Needed at 120,000 a year, this hub joins a drive wheel's rubber tyre to its steel axle on an indoor cleaning robot. Measure z along the axle, outward from the inner face of the arm that carries it. The axle ends in a knurled seat 4.56 mm in diameter from z 21.6 to 33, behind a 5 mm shoulder. The arm's face is at z 17.6, and a boss on it, 11.6 mm in diameter, reaches z 21. Two screw heads on that face, 4.2 mm across and centred 18.1 mm from the axle's centre line, reach z 19.4. The tyre will be moulded round the hub; it rolls on 67 mm and fills z 18.2 to 37.2. The wheel carries 15.5 N and turns with 0.25 N m, or 0.9 when it stalls. Grit and hair are about.

The hub must grip a knurl for years and survive hot elastomer being moulded round it. PA6 does both: it is tough under a lasting press fit and melts well above ABS's softening point.

It is an open cup, 53 mm across and 18 mm long, with a rim 2.8 mm thick and a face of 2.2 to 2.8. The open side faces the arm, so the arm's boss and the two screw heads fit inside. A central boss of 8.6 mm takes the axle. Three ribs across the cup, 1.5 mm thick, tie boss to rim.

At 0.9 N m the seat carries 0.9 / 0.00228 = 395 N round its surface. Over some 11 mm of length that is 2.5 MPa of shear, so no key is needed. The bore is 4.50 mm, 0.06 under the knurl. A cored hole would taper and grip only at its floor, so it is moulded small and drilled straight. The bore stops short of the outer face, which stays closed against dirt.

The part in CadQuery (millimetres):

```python
"""Wheel hub."""

import math
import cadquery as cq

DRAFT = 1
WHEEL_W = 19
RIM_D = 53
RIM_WALL = 2.8
GEAR_BORE, HUB_BORE, KNURL_GRIP = 5.9, 4.5, 0.06
AXLE_STEPS = ((5, 1.6), (GEAR_BORE + KNURL_GRIP, 5.8), (5, 15.2), (HUB_BORE + KNURL_GRIP, 21.6))  # diameter, from
HUB_FLOOR = 33.2
WHEEL_AT = 18.2
HUB_FACE = WHEEL_AT + WHEEL_W - 1


def narrowing(height, angle=DRAFT):
    """How far a drafted wall leans in over a height."""
    return abs(height) * math.tan(math.radians(angle))


def spun(*points):
    """A section in radius and z, turned about the upright axis."""
    return cq.Workplane("XZ").polyline(points).close().revolve(360, (0, 0, 0), (0, 1, 0))


# rim and web, with a shallow ring recessed in the face
web = HUB_FACE - RIM_WALL
inner = RIM_D / 2 - RIM_WALL
recess = narrowing(0.6, 30)
hub = spun(
    (0, web),
    (inner - narrowing(web - WHEEL_AT), web),
    (inner, WHEEL_AT),
    (RIM_D / 2, WHEEL_AT),
    (RIM_D / 2 - narrowing(HUB_FACE - WHEEL_AT), HUB_FACE),
    (42 / 2, HUB_FACE),
    (42 / 2 - recess, HUB_FACE - 0.6),
    (18 / 2 + recess, HUB_FACE - 0.6),
    (18 / 2, HUB_FACE),
    (0, HUB_FACE),
)

# boss around the axle
mouth = AXLE_STEPS[3][1]
boss_top = HUB_FACE - 1
hub = hub.union(spun(
    (0, mouth),
    (8.6 / 2, mouth),
    (8.6 / 2 + narrowing(boss_top - mouth), boss_top),
    (0, boss_top),
))

# ribs
for k in range(3):
    rib = (
        cq.Workplane("XY", origin=(0, 0, HUB_FACE - 1))
        .rect(RIM_D - 2, 1.5)
        .extrude(-(HUB_FACE - 1 - (WHEEL_AT + 8)), taper=DRAFT)
        .rotate((0, 0, 0), (0, 0, 1), 60 * k)
    )
    hub = hub.union(rib)

# a straight bore for a press fit, with a lead-in at its mouth and a drill point at its floor
hub = hub.cut(spun(
    (0, mouth),
    (HUB_BORE / 2 + 0.3, mouth),
    (HUB_BORE / 2, mouth + 0.4),
    (HUB_BORE / 2, HUB_FLOOR),
    (0, HUB_FLOOR + 0.3 * HUB_BORE),
))

result = hub
```
